This is the last gear of a stove auger's drive, and it turns the hollow output shaft at 1 rpm. It meshes at 34.5 mm centres with an 11-tooth pinion of module 1.5, 20° and +0.3 shift. From the rear gear face of the case's gear space, that pinion's teeth run from 0 to 9.7 mm forward. The shaft has an 18-tooth involute spline of module 0.8, 16 mm over its tips, from 1.15 to 15.45 mm. A bush flange 21.5 mm across reaches 0.8 mm forward, round the shaft. Ahead of 9.7 mm, a neighbouring gear leaves a radius of only 12.3 mm free. Working torque is 20 Nm, rising to 45 Nm in a jam, in grease. The ratio needed is 35:11, for 60,000 drives a year.

The pinion pushes with 20,000/26.25 = 762 N, so the teeth must be hard. Pressed and sintered nickel steel, hardened, suits a spur gear at this volume, and the die's core rod forms the spline for nothing extra.

The 35 teeth have a -0.3 shift to match the pinion and reach 54.6 mm across. A 9 mm face keeps 0.7 mm from the neighbouring gear. A 20 mm hub runs forward past that gear with 2.3 mm to spare, and lengthens the spline to 14.3 mm. The bore's teeth have round crests, so the spline's flanks bear over only 1.18 mm of height. If all its teeth share the load, the spline sees 2,780/(18 x 14.3 x 1.18) = 9.2 MPa, or 21 MPa in a jam. The hub keeps 1.9 mm of wall outside the spline.

The rear face is recessed 1.15 mm, 23 mm across at its mouth, so the wheel can overlap the bush's flange. A 0.5 mm radius blends hub and wheel.

CAD program (FreeCAD, mm):

```python
"""Output wheel. Z runs forward from its rear face, which is recessed over the bush's flange."""

import FreeCAD as App
import Part
from FreeCAD import Vector
from math import acos, cos, degrees, pi, radians, sin, tan


def polar(r, angle):
    return Vector(r * cos(radians(angle)), r * sin(radians(angle)), 0)


BACK = 22
WALL = 2
EDGE_R = 0.5
FLOOR = BACK - WALL
MESHES = [(0.6, 12, 38), (0.6, 12, 40), (0.7, 12, 43), (0.8, 13, 54), (1.5, 11, 35)]
PRESSURE_ANGLE, SHIFT = 20, 0.3
BACKLASH = 0.06
GEARS = {1: (3, 6, 19.3, 5), 2: (3, 6.3, 13.8, 3), 3: (4, 3.8, 13.7, 3.4), 4: (6, 3.8, 19.3, 5.8)}
SHIM, FLOAT = 0.2, 0.15  # DIN 988 shim rings, and the play at each
GAP = SHIM + FLOAT
FLANGE = 1.5
BUSH_FLANGE_D = 21.5
SPLINE_MODULE, SPLINE_TEETH, SPLINE_PLAY = 0.8, 18, 0.12
SPLINE_FRONT, SPLINE_REAR = WALL + FLANGE + GAP, FLOOR - FLANGE - GAP
WHEEL_W, WHEEL_HUB_D, WHEEL_REAR = 9, 20, GEARS[4][2]


def cone(d, start, end, draft):
    """d across at start, narrowing toward end."""
    height = end - start
    return Part.makeCone(d / 2, d / 2 - height * tan(radians(draft)), height, Vector(0, 0, start))


def involute(module, teeth, shift=0, thin=0, tip=None, root=None):
    """A spur gear's outline with a tooth on +X; thin is taken off each tooth's thickness."""
    alpha, pitch = radians(PRESSURE_ANGLE), module * teeth / 2
    base, tip, root = pitch * cos(alpha), tip or pitch + module * (1 + shift), root or pitch - module * (1.25 - shift)

    def half_angle(r):
        a = acos(min(1, base / r))
        return (pi / 2 + 2 * shift * tan(alpha) - thin / module) / teeth + tan(alpha) - alpha - tan(a) + a

    def flank(r, side):
        return polar(r, side * degrees(half_angle(r)))

    foot = root
    for _ in range(8):  # the root is one full radius, tangent to both flanks at their feet
        gap = pi / teeth - half_angle(foot)
        lean = gap + acos(min(1, base / foot))
        foot = (root + foot * sin(gap) * (1 - sin(lean)) / cos(lean)) / cos(gap)
    radii = [foot + (tip - foot) * (k / 4) ** 1.5 for k in range(5)]
    flanks = []
    for side in (-1, 1):
        curve = Part.BSplineCurve()
        curve.interpolate([flank(r, side) for r in radii])
        flanks.append(curve.toShape())
    tip_arc = Part.Arc(flank(tip, -1), Vector(tip, 0, 0), flank(tip, 1)).toShape()
    next_foot = polar(foot, 360 / teeth - degrees(half_angle(foot)))
    root_arc = Part.Arc(flank(foot, 1), polar(root, 180 / teeth), next_foot).toShape()
    tooth = [flanks[0], tip_arc, flanks[1], root_arc]
    return Part.Face(Part.Wire([edge.rotated(Vector(0, 0, 0), Vector(0, 0, 1), 360 * k / teeth)
                                for k in range(teeth) for edge in tooth]))


def wheel_outline(mesh, backlash=BACKLASH):
    module, _, teeth = MESHES[mesh]
    return involute(module, teeth, -SHIFT, backlash * module)


def spline_bore():
    pitch = SPLINE_MODULE * SPLINE_TEETH / 2
    return involute(SPLINE_MODULE, SPLINE_TEETH, tip=pitch + SPLINE_MODULE + SPLINE_PLAY, root=pitch - SPLINE_MODULE)


wheel = wheel_outline(4).extrude(Vector(0, 0, WHEEL_W))
hub = Part.makeCylinder(WHEEL_HUB_D / 2, WHEEL_REAR - SPLINE_FRONT)
wheel = wheel.fuse(hub).removeSplitter()
hub_foot = [e for e in wheel.Edges if abs(e.CenterOfMass.z - WHEEL_W) < 1e-4 and e.Length > WHEEL_HUB_D]
wheel = wheel.makeFillet(EDGE_R, hub_foot)
wheel = wheel.cut(cone(BUSH_FLANGE_D + 1.5, 0, WHEEL_REAR - SPLINE_REAR, 10))
wheel = wheel.cut(spline_bore().extrude(Vector(0, 0, WHEEL_REAR - SPLINE_FRONT)))

result = wheel
Part.show(result)
```
